This is the port half of the free-flooding outer body of a small robotic fish that swims at the surface. Sizes in mm: x aft from the nose, z up from the keel, y = 0 on the centre plane.

- Encloses a waterproof package from x = 18 to 121. Half width and height are about 15.5 and z 22 to 52 at x = 36, and 23 and z 7.5 to 59.5 at x = 84.
- Package parts rise through the back on the centreline: 31.5 x 12 at x = 103.25, and 24 x 9 at x = 71.
- Carries a ballast plate 8 thick, centred on y = 0, x 21.5 to 41, z 4.5 to 27.
- The starboard half's M2 x 6 screws come at (7.5, 38), (125.5, 6.2) and (125.5, 59.5).
- A tail arm 10 wide leaves the package at z = 33.5 and must be reachable from the side.
- A microphone faces down at x = 46.
- Fresh water, daily handling. Five a year.

Five a year can't pay for a mould, and the ballast pocket and screw bosses belong inside the skin, so I print it in tough resin and paint it.

The wall is 1.5 mm. At the centre plane its inner part runs on 2 mm as a lip, which tucks inside the other half with 0.2 mm between them. Brass inserts for the three screws sit in solid bosses, and the nose's tip is solid round the first.

Two ribs, at x = 44 and 98, bed the package with 0.1 mm to spare. They stop 4 mm short of the centre plane so that air and water can pass. Holes of 3.5 mm on the centre plane, shared with the other half, flood the nose from below, vent it above and open under the microphone.

Half of a belly pod wraps the ballast, whose pocket opens inward. The stern is cut open with a vee in the flank, which leaves a hood above and a trough below, and hands reach the tail's arm through it.

The model, in CadQuery:

```python
"""Port shell."""

import math
import cadquery as cq

HULL_ROWS = [
    (0, 0, 38, 38),
    (4, 5.6, 33, 43.5),
    (16, 11, 28, 48.5),
    (36, 17.5, 20, 54),
    (52, 22, 13, 56.5),
    (68, 24, 9, 59),
    (84, 25, 5.5, 61.5),
    (97, 23.4, 4, 63),
    (112, 17, 2.5, 64.5),
    (130, 11.5, 0.5, 65),
    (149, 10, 0, 65),
]
NOSE_R, LOFT_SECTIONS = 5, 30
HOOD_EDGE = [(141, 67), (142, 58), (144, 48)]  # the stern's outline, x and z
STERN_VEE = [(144, 48), (132, 44), (124.5, 38.5), (121, 30), (125, 21.5), (135, 17.5), (146, 16)]  # the same in both flanks
TROUGH_EDGE = [(146, 16), (145, 7), (139, -2)]
SHELL_WALL = 1.5
SEAM_LIP, SEAM_GAP = 2, 0.2  # half-lap between the shells
BED_XS, BED_W = (44, 98), 4  # ribs in the shells that bed the package, sanded to fit it
PORT_D, PORT_X = 3.5, 13.5  # the nose floods from below and vents above
NOSE_SCREW = (7.5, 38)  # three screws from starboard close the shells, x and z
STERN_SCREWS = [(125.5, 6.2), (125.5, 59.5)]
SHELL_SCREWS = [NOSE_SCREW, *STERN_SCREWS]
BOSS_D = 7
FIT, PLAY = 0.1, 0.3  # a side: in a seat that locates, and round what only needs room
POD_ROWS = [(16, 2, 25, 33), (18, 3.9, 18, 34), (21, 5.6, 12, 34), (25.5, 6.9, 7, 33), (31, 7.5, 3.5, 30), (37, 7.5, 1, 27), (43, 7, 0, 24)]
POD_EDGE = 1.2
POD_WEIGHT = [(41, 4.5), (41, 19), (21.5, 27), (21.5, 19.5), (27, 11), (34, 6.5)]  # outline of the ballast plate in the pod, x and z
POD_WEIGHT_T = 8
PACK_INSET = 1.9
SPLIT_Z = 42.5
MIC_X = 46
MIC_Z = 21
DECK_W = 12
TURRET_R = 3
ANTENNA_X = 113
SWITCH_X = 93.5
PLINTH_X = 71
PLINTH_L = 24
PLINTH_W = 9
TAIL_Z = 33.5
M2 = 2
INSERT_L, INSERT_WALL = 4, 0.5  # brass thread inserts, bonded into the prints
TIP_ROOM = 0.8  # under a screw's tip
FAR = 300


def oval(x, half, low, high):
    """An elliptical outline across X, as its upper and its lower half."""
    middle, rise, turns = (low + high) / 2, (high - low) / 2, [k * math.pi / 8 for k in range(9)]
    return cq.Wire.assembleEdges([
        cq.Edge.makeSpline(
            [cq.Vector(x, way * half * math.cos(t), middle + way * rise * math.sin(t)) for t in turns],
            tangents=[cq.Vector(0, 0, way * rise), cq.Vector(0, 0, -way * rise)],
            parameters=turns,
            scale=False,
        )
        for way in (1, -1)
    ])


def lofted(rows):
    """A smooth body through rows of x, half width, bottom and top."""
    return cq.Workplane(obj=cq.Solid.makeLoft([oval(*row) for row in rows]))


def hull_body(inset=0):
    """The closed hull, its surface moved inward by inset. Its three sizes are faired over the root of x, which rounds the nose."""
    fairing = cq.Edge.makeSpline(
        [cq.Vector(*row[1:]) for row in HULL_ROWS], parameters=[math.sqrt(row[0]) for row in HULL_ROWS]
    )._geomAdaptor()
    run = math.sqrt((HULL_ROWS[-1][0] + NOSE_R) ** 2 - NOSE_R**2)
    rows = []
    for k in range(LOFT_SECTIONS):
        x = math.hypot(run * (k + 0.3) / (LOFT_SECTIONS - 0.7), NOSE_R) - NOSE_R  # even steps along the skin
        sizes = fairing.Value(math.sqrt(x)).Coord()
        slopes = [rate / (2 * math.sqrt(x)) for rate in fairing.DN(math.sqrt(x), 1).Coord()]
        shift = inset * math.sin(math.atan((2 * slopes[0] - slopes[1] + slopes[2]) / 4))
        rows.append((x + shift, *(size + slope * shift + way * inset * math.hypot(1, slope) for size, slope, way in zip(sizes, slopes, (-1, 1, -1)))))
    return lofted(rows)


def slab(x0=-FAR, x1=FAR, y0=-FAR, y1=FAR, z0=-FAR, z1=FAR):
    return cq.Workplane("XY", origin=(x0, y0, z0)).box(x1 - x0, y1 - y0, z1 - z0, centered=False)


def turret_plans(grow=0):
    """Plan of the deck and of the connector's plinth."""
    deck = (
        cq.Sketch()
        .push([((SWITCH_X + ANTENNA_X) / 2, 0)])
        .rect(ANTENNA_X - SWITCH_X + DECK_W + 2 * grow, DECK_W + 2 * grow)
        .reset()
        .vertices()
        .fillet(TURRET_R + grow)
    )
    plinth = (
        cq.Sketch()
        .push([(PLINTH_X, 0)])
        .rect(PLINTH_L + 2 * grow, PLINTH_W + 2 * grow)
        .reset()
        .vertices()
        .fillet(TURRET_R + grow)
    )
    return deck, plinth


def insert_seat(thread, below):
    """The pocket of a thread insert: a lead-in, a shoulder to stop on, and room for the screw below it."""
    radius = thread / 2 + INSERT_WALL + FIT
    screw = thread / 2 + 2 * FIT
    return (
        cq.Workplane("XY")
        .polyline([
            (0, 0),
            (radius + 0.3, 0),
            (radius, -0.3),
            (radius, -INSERT_L),
            (screw, -INSERT_L),
            (screw, -INSERT_L - below),
            (0, -INSERT_L - below),
        ])
        .close()
        .revolve(360, (0, 0, 0), (0, 1, 0))
    )


def whole_shell():
    """Both shells in one: bullet nose, belly pod round the trim weight, open stern with a vee in each flank, openings in back and belly."""
    pod = lofted(POD_ROWS).faces(">X").edges().fillet(POD_EDGE)

    fittings = slab(BED_XS[0] - BED_W / 2, BED_XS[0] + BED_W / 2)
    for x in BED_XS[1:]:
        fittings = fittings.union(slab(x - BED_W / 2, x + BED_W / 2))
    fittings = (
        fittings
        .cut(slab(y0=-2 * SEAM_LIP, y1=2 * SEAM_LIP))  # lets air and water pass
        .cut(hull_body(PACK_INSET - FIT))
        .union(slab(x1=NOSE_SCREW[0] + BOSS_D / 2))  # the nose's tip is solid
    )
    for x, z in STERN_SCREWS:
        way = 1 if z > TAIL_Z else -1
        boss = (
            cq.Workplane("XZ")
            .moveTo(x - BOSS_D / 2, z)
            .threePointArc((x, z - way * BOSS_D / 2), (x + BOSS_D / 2, z))
            .line(0, way * BOSS_D)
            .line(-BOSS_D, 0)
            .close()
            .extrude(FAR, both=True)
        )
        fittings = fittings.union(boss)

    room = hull_body(SHELL_WALL).cut(fittings)

    stern = (
        cq.Workplane("XZ")
        .spline(HOOD_EDGE)
        .spline(STERN_VEE[1:], includeCurrent=True)
        .spline(TROUGH_EDGE[1:], includeCurrent=True)
        .lineTo(FAR, TROUGH_EDGE[-1][1])
        .lineTo(FAR, HOOD_EDGE[0][1])
        .close()
        .extrude(FAR, both=True)
    )
    turret = cq.Workplane("XY", origin=(0, 0, SPLIT_Z)).placeSketch(*turret_plans(PLAY)).extrude(FAR)
    pocket = (  # the weight's pocket, open to the inside
        cq.Workplane("XZ")
        .workplane(offset=POD_WEIGHT_T / 2)
        .polyline([(x, TAIL_Z if k in (1, 2) else z) for k, (x, z) in enumerate(POD_WEIGHT)])
        .close()
        .offset2D(PLAY, "intersection")
        .extrude(-POD_WEIGHT_T - PLAY - FIT)
    )
    port = cq.Workplane("XY").center(PORT_X, 0).circle(PORT_D / 2).extrude(FAR / 2, both=True)
    mic = cq.Workplane("XY").center(MIC_X, 0).circle(PORT_D / 2).extrude(MIC_Z)

    return hull_body().union(pod).cut(room).cut(stern).cut(turret).cut(pocket).cut(port).cut(mic)


seat = insert_seat(M2, TIP_ROOM)
rebate = slab(y0=0).cut(hull_body((SHELL_WALL + SEAM_GAP) / 2))
shell = (
    whole_shell()
    .cut(slab(y0=SEAM_LIP))
    .cut(rebate)  # leaves the inner lip
)
for x, z in SHELL_SCREWS:
    shell = shell.cut(seat.translate((x, SEAM_LIP, z)))

result = shell
```
